In an RF unit, a 0.66 kg capacitor with live metal at both ends hangs from the base plate by way of an insulating plate. Your part joins that insulating plate to the base plate.

Datum: the base plate's inner face for depth, the back of the insulating plate for length, and the capacitor's axis for width; the axis lies 69 mm deep. The insulating plate is held by two M4 screws, 25 mm deep and 18 mm to each side. They come from the capacitor's side and need threads here. The base plate has three M4 studs, 9 mm long, 24 mm behind the insulating plate, at -27, -3.5 and +20 mm across. An earthed partition stands 37 mm behind the insulating plate.

Live parts at the insulating plate reach up to 47 mm deep at 3.8 kV peak; keep 10 mm of air from them. The capacitor's centre of mass is about 55 mm in front of the insulating plate, and the unit may be mounted any way up. One per unit, 400 units a year.

Two faces at right angles, with two screws in one and three studs in the other, call for a simple angle. I cut it by laser from 3 mm 5052-H32 and bend it once, with an inside radius of 3 mm.

It is 62 mm wide, which leaves 7.5 mm beyond the outer studs. The foot is 31.5 mm long and ends 5.5 mm short of the partition. The upright leg ends 32.5 mm deep, so 14.5 mm of air stays above the live parts.

The capacitor's 6.5 N acts 79 mm from the studs, which makes 514 N mm. At the row of stud holes 48.5 mm of width is left, with a section modulus of 73 mm³, so the stress is 7 MPa; the sheet yields at about 190 MPa.

The upright has two 5.4 mm holes for M4 clinch nuts, since a fitter can't hold loose nuts behind it. The foot's holes are 4.5 mm, so the bracket can shift a little on its studs to line up the drive.

CAD program (CadQuery, mm):

```python
"""Tune bracket, drawn in its place in the unit.

The base plate's inner face is z = 122, and depth runs down from it.
The back of the insulating plate is x = 160, with the partition towards +x.
The capacitor's axis is at y = 102.
"""

import cadquery as cq

CLEAR = {3: 3.4, 4: 4.5, 6: 6.6}
CLINCH = {3: (4.2, 6.3, 1.5), 4: (5.4, 7.9, 2)}  # shank, body, height
W = 204
H = 125
BASE_T = 3
ROOF = H - BASE_T
INSET = 7.5
TUNE_Y = W / 2
TUNE_X = 151
FOOT_X, FOOT_Y = 184, (75, 98.5, 122)
MOUNT_T = 8
MOUNT_Z = 97
MOUNT_HOLES = 36
STRAP_T = 1
MOUNT_X = TUNE_X + STRAP_T
BRACKET_X = MOUNT_X + MOUNT_T

x, z = BRACKET_X + BASE_T, ROOF - BASE_T
result = (
    cq.Workplane("XZ", origin=(0, FOOT_Y[-1] + INSET, 0))
    .polyline([
        (BRACKET_X, MOUNT_Z - INSET),
        (BRACKET_X, ROOF),
        (FOOT_X + INSET, ROOF),
        (FOOT_X + INSET, z),
        (x, z),
        (x, MOUNT_Z - INSET),
    ])
    .close()
    .extrude(FOOT_Y[-1] - FOOT_Y[0] + 2 * INSET)
    .faces("<X").edges(">Z").fillet(2 * BASE_T)
    .edges(cq.selectors.NearestToPointSelector((x, (FOOT_Y[0] + FOOT_Y[-1]) / 2, z)))
    .fillet(BASE_T)
    .copyWorkplane(cq.Workplane("XY", origin=(FOOT_X, 0, ROOF)))
    .pushPoints([(0, y) for y in FOOT_Y])
    .hole(CLEAR[4], BASE_T)
    .copyWorkplane(cq.Workplane("YZ", origin=(x, TUNE_Y, MOUNT_Z)))
    .rarray(MOUNT_HOLES, 1, 2, 1)
    .hole(CLINCH[4][0], BASE_T)
)
```
